One on each side, these pieces keep a shock absorber's eye in the middle of a robot's suspension arm. Measured from the eye's middle, its steel sleeve, 14 mm across with an 8.2 mm bore, ends at 12 mm, and the arm's plates begin at 27 mm. The eye itself turns on the sleeve, reaches to 11.8 mm and must not slide off. An M8 bolt through everything clamps the row with about 15 kN, and the shock pushes across it with up to 2.53 kN. Mud and water get in. The robots take 1,200 a year.

An M8 bolt left to carry the shock by itself would bend with 1.26 kN x 24 mm = 30 N m a side, or about 600 MPa. Clamped solid, the row of sleeve and spacers carries that bending instead, so the spacer is a stout tube, 18 mm outside with an 8.2 mm bore and 15 mm long.

The hardest-pressed place is the end against the sleeve, where only about 100 mm² touch. Clamping gives 150 MPa there, and the shock's 23 N m adds 97 on one side. The joint stays closed, but 247 MPa is near the yield of 6061. So the tube is turned from 7075-T6, with about twice that strength and a third of steel's weight, and anodised.

At 18 mm it also stands 2 mm proud of the sleeve all round, which keeps the eye in place with 0.2 mm of play.

The model, in CadQuery:

```python
"""Lower eye spacer. Its end against the sleeve lies at z = 0, 12 mm from the eye's middle, and z runs out to the arm's plate."""

import cadquery as cq

BOLT_HOLE = 8.2
ARM_IN = 27
EYE_W = 24
EYE_SPACER_D = 18

result = (
    cq.Workplane("XY")
    .circle(EYE_SPACER_D / 2)
    .circle(BOLT_HOLE / 2)
    .extrude(ARM_IN - EYE_W / 2)
)
```
